A shaken toy needs a contact for the pip of its AAA cell, 30,000 a year, pushed by hand into a plastic slot and held there. With the cell's axis as datum and the brass land behind the contact as zero depth, the slot is 6.4 mm wide and closed 5.4 above the axis, the land ends 5.3 below it, and two guides 4.8 apart have their faces 1.6 in front. The slot's front wall is 0.35 in front at the closed end, and its walls are drafted 0.6°, wider toward the open lower end. The plastic wall behind the land is notched from 5.6 below the axis down, at least 1.4 to either side of it. The pip is 3.7 across and 1.2 high, and a knock can sink it by up to 3.9 mm; the flat end of a reversed cell, resting on the guides, must stay without contact.

The contact is brass strip, 0.3 mm thick, embossed, trimmed and bent in a progressive die and then nickel plated against tarnish.

- The bump's flat top stands 1.15 mm in front of the land, so it stays at least 0.4 mm behind the guides while the contact lies on the land, and over 0.25 mm if the contact tips forward in its slot. A pip reaches it; a flat end does not.
- The bump is oblong, 2 × 4 mm on top, from 1 above the axis to 3 below. A pip that has sunk 3.9 mm still overlaps it by about 0.9 mm, where a round bump on the axis would lose it.
- The plate has 0.15 mm of play at each edge, with chamfered corners to find the slot. One barb on each edge bites 0.1 mm into the plastic.
- The lower edge is bent back under the land. A thumb can push on it without being cut.

The part in FreeCAD (millimetres):

```python
"""Plus terminal. Its back lies on z = 0; the oblong bump faces the cell, whose axis is z; the edge at -y is bent back."""

from math import radians, tan

import FreeCAD as App
import Part
from FreeCAD import Vector

DRAFT = 1  # degrees, on moulded walls
RIB_DRAFT = 0.6  # on ribs and in narrow rooms
CASE_FLOOR = 5.4
SLOT_W = 6.4
BLADE_Z = -1.8
LAND_W = 7
TERMINAL_PLAY = 0.15  # at either edge in the slots
CONTACT_T, CONTACT_CHAMFER = 0.3, 0.5
BARB_Z, BARB_L, BARB_BITE = 3.2, 1.4, 0.1  # a barb on each edge of the contact digs so far into the slot's wall
BUMP_W, BUMP_L, BUMP_Z, BUMP_H = 2, 4, -1, 0.85  # its flat top runs on toward -y, so that the pip of the thinnest AAA (9.8) stays on it when a knock sinks it
HOOK_W, HOOK_R, HOOK_L, HOOK_NECK = 2.4, 0.4, 1.5, 0.8  # the plus terminal is pushed home by its bent edge
HOOK_Z = BLADE_Z - LAND_W / 2 - HOOK_R


def lean(height, angle=DRAFT):
    return height * tan(radians(angle))


def polygon(points):
    """A flat face with these corners."""
    return Part.Face(Part.makePolygon(points + points[:1]))


def contact_edge(low):
    """One edge of the contact from the top down to low, chamfered where it enters the slot, and barbed."""
    half = SLOT_W / 2 - TERMINAL_PLAY
    barb = [(half, BARB_Z + BARB_L), (SLOT_W / 2 + lean(CASE_FLOOR - BARB_Z, RIB_DRAFT) + BARB_BITE, BARB_Z), (half, BARB_Z)]
    return [(half - CONTACT_CHAMFER, CASE_FLOOR), (half, CASE_FLOOR - CONTACT_CHAMFER), *barb, (half, low)]


def contact_plate(edge):
    """The part of the contact that stands in the slot, up to its closed end."""
    return polygon([Vector(x, y, 0) for x, y in reversed(edge)] + [Vector(-x, y, 0) for x, y in edge])


def oblong_bump():
    """The bump from z = 0 up, with walls at 45 degrees and round ends."""
    top, foot = BUMP_W / 2, BUMP_W / 2 + BUMP_H
    straight = BUMP_L - BUMP_W
    y = BUMP_Z - straight / 2
    profile = polygon([Vector(-foot, y, 0), Vector(foot, y, 0), Vector(top, y, BUMP_H), Vector(-top, y, BUMP_H)])
    middle = profile.extrude(Vector(0, straight, 0))
    end = Part.makeCone(foot, top, BUMP_H, Vector(0, BUMP_Z + straight / 2, 0), Vector(0, 0, 1), 180)
    other_end = end.rotated(Vector(0, BUMP_Z, 0), Vector(0, 0, 1), 180)
    return middle.multiFuse([end, other_end]).removeSplitter()


section = [(0, 0), (0, CONTACT_T), (HOOK_Z - CONTACT_T, CONTACT_T), (HOOK_Z - CONTACT_T, -HOOK_L), (HOOK_Z, -HOOK_L), (HOOK_Z, 0)]
hook = polygon([Vector(-HOOK_W / 2, y, z) for y, z in section]).extrude(Vector(HOOK_W, 0, 0))
for y, z, radius in ((HOOK_Z - CONTACT_T, CONTACT_T, HOOK_R + CONTACT_T), (HOOK_Z, 0, HOOK_R)):
    bend = [e for e in hook.Edges if e.CenterOfMass.distanceToPoint(Vector(0, y, z)) < 0.001]
    hook = hook.makeFillet(radius, bend)

plate = contact_plate(contact_edge(HOOK_Z + HOOK_NECK)).extrude(Vector(0, 0, CONTACT_T))
terminal = hook.fuse(plate).removeSplitter()

bump = oblong_bump()
terminal = terminal.fuse(bump.translated(Vector(0, 0, CONTACT_T))).removeSplitter()
terminal = terminal.cut(bump).removeSplitter()

result = terminal
Part.show(result)
```
